The rack turns thumb presses into equal steps of a pipette's piston. Heights are from the axis of the screw that holds it to the piston holder; depths are from its front face.

- Pawl: 1.9 mm thick, comes from behind, reaches to 2.4 mm depth and pushes down with 35 N. Its strokes end at 61.6 mm with the piston lowest and 10.8 mm with it highest.
- 50 steps of 1.00 mm, the last one 0.8 mm before the lowest place. Steps within 5 µm. A dose is one to five steps, as set on the pipette.
- With less than a dose left, the pawl must still find something to stop on.
- Holder: seat at 9.5 mm depth, with a slot 1.9 mm high across it; 2.2 mm screw from behind. A steel leaf, 0.76 mm thick, is clamped between the seat and the rack.
- Slider, centred at 50.2 mm: a key 1.5 x 5.2 mm, 1.4 mm long, and two hooks 4.1 mm either side, 1.1 mm thick, gripping 0.4 mm outward at 1.55 mm depth.
- Passage: 14.4 x 3.3 mm.
- 20,000 a year.

A tooth must be strong and true at 1 mm pitch. I mould the rack in PBT with 30% glass, which shrinks little, with the teeth along the pull so that the steel sets the pitch.

The bar is 14 x 3 mm and 82 mm long. The teeth are 0.6 mm deep, with a flat top face for the pawl and a ramp below it to click back over. At its root a tooth is 0.8 mm thick: 35 N at the tip gives 35 x 0.6 x 6 / (1.9 x 0.8²) = 104 MPa, about half of what this grade bears. The row runs on above the last step, so a nearly empty tip stops the pawl on a tooth.

A foot reaches back to the leaf on the holder's seat. It has a round boss for the screw and a 1.6 mm bar that fits the slot and keeps the rack upright.

The slider's key sits in a 1.5 mm pocket, and its hooks catch in two stepped windows. Behind the pocket 0.9 mm is left under the teeth. Whether the steps hold 5 µm has to be measured.

The part in build123d (millimetres):

```python
"""Rack. From the middle of its lower end, on its front face; the screw's axis is 13.9 mm higher."""

from build123d import *

DRAFT = 0.55  # degrees
UP = (Align.CENTER, Align.CENTER, Align.MIN)
PITCH = 1.0
STEPS = 50
SETTINGS = 5
RESERVE = 0.8  # slider travel that is left after the last whole step
FILL = STEPS * PITCH + RESERVE  # the same at every setting; the first and the last press of a filling are discarded
STROKE = 8.5  # of the button
FLANGE_Z = 114
FLANGE_T = 3.3
STEM_PROUD = 13.2
LEDGE = 5.5
SLIDER_SLOT_Z = (96.5, 154.5)
SHELF = 108
CAM_FLOOR = 2
PAWL_Z = 26
PAWL_L = 24.5
RACK_X, RACK_T, RACK_W, RACK_Z, RACK_L, TOOTH_H, TRACK_W = 14, 3, 14, 14, 82, 0.6, 4
SEAT_X = 4.5
RACK_SCREW_Z = 27.9
SEAT_T = 2.4
BAR_T = 1.6
LEAF_T = 0.76
SLIDER_NECK = 12
BLADE_T, BLADE_Y, TONGUE_H, HOOK, CATCH_T, KEY_FIT = 1.5, 4.3, 5.2, 0.4, 1.5, 0.05  # the slider's key and two hooks in the rack
SCREW_L = 9.5
PILOT_D = 1.75
BODY_Z = FLANGE_Z - LEDGE
CAM_Z = BODY_Z + SHELF
CARRIER_Z = CAM_Z + CAM_FLOOR + STROKE
HOLDER_LOW = FLANGE_Z + FLANGE_T + STEM_PROUD
SLIDER_LOW = BODY_Z + SLIDER_SLOT_Z[0] + SLIDER_NECK
SLIDER_NECK_H = SLIDER_SLOT_Z[1] - SLIDER_SLOT_Z[0] - FILL  # the slot's ends stop the neck both ways
KEY_DROP = SLIDER_NECK - SLIDER_NECK_H / 2
KEY_Z = SLIDER_LOW - KEY_DROP - HOLDER_LOW - RACK_Z
LAST_TOOTH = CARRIER_Z + PAWL_Z - PAWL_L - STROKE  # where every stroke leaves the pawl's edge


def key_pocket():
    """In the rack, for the slider's middle blade."""
    return Pos(Z=KEY_Z) * Box(CATCH_T, BLADE_T + 2 * KEY_FIT, TONGUE_H + 2 * KEY_FIT, align=(Align.MAX, Align.CENTER, Align.CENTER), mode=Mode.PRIVATE)


top, screw, foot = LAST_TOOTH - RESERVE - HOLDER_LOW - RACK_Z, RACK_SCREW_Z - RACK_Z, SEAT_X + LEAF_T - RACK_X
root = TOOTH_H - RACK_T
with BuildPart() as rack:
    Box(RACK_T, RACK_W, RACK_L, align=(Align.MAX, Align.CENTER, Align.MIN))
    # The teeth run on above the last step: with less than a dose left, they stop the button short
    with BuildSketch(Plane.XZ):
        with Locations([(0, top + k * PITCH) for k in range(-STEPS - 1, SETTINGS + 2)]):
            Polygon((-RACK_T, 0), (root, 0), (root, 0.2), (-RACK_T, PITCH - 0.15), align=None)
    extrude(amount=TRACK_W / 2, both=True, mode=Mode.SUBTRACT)
    with BuildSketch(Plane.YZ.offset(-RACK_T)):
        with Locations((0, screw)):
            Circle(2.7)
            Rectangle(RACK_W, BAR_T)
    extrude(amount=foot + RACK_T, taper=DRAFT)
    with Locations(Plane.YZ.offset(foot)), Locations((0, screw)):
        Cylinder(PILOT_D / 2, SCREW_L - SEAT_T, align=UP, mode=Mode.SUBTRACT)
    # A pocket for the slider's key, and a stepped window for each of its hooks
    add(key_pocket(), mode=Mode.SUBTRACT)
    outer, width = BLADE_Y + BLADE_T / 2 - HOOK + KEY_FIT, BLADE_T + 3 * KEY_FIT
    for x, wider in ((0, 0), (-CATCH_T, HOOK + 0.1)):
        with Locations([(x, side * (outer + (wider - width) / 2), KEY_Z) for side in (-1, 1)]):
            Box(RACK_T, width + wider, TONGUE_H + 2 * KEY_FIT, align=(Align.MAX, Align.CENTER, Align.CENTER), mode=Mode.SUBTRACT)

result = rack.part
```
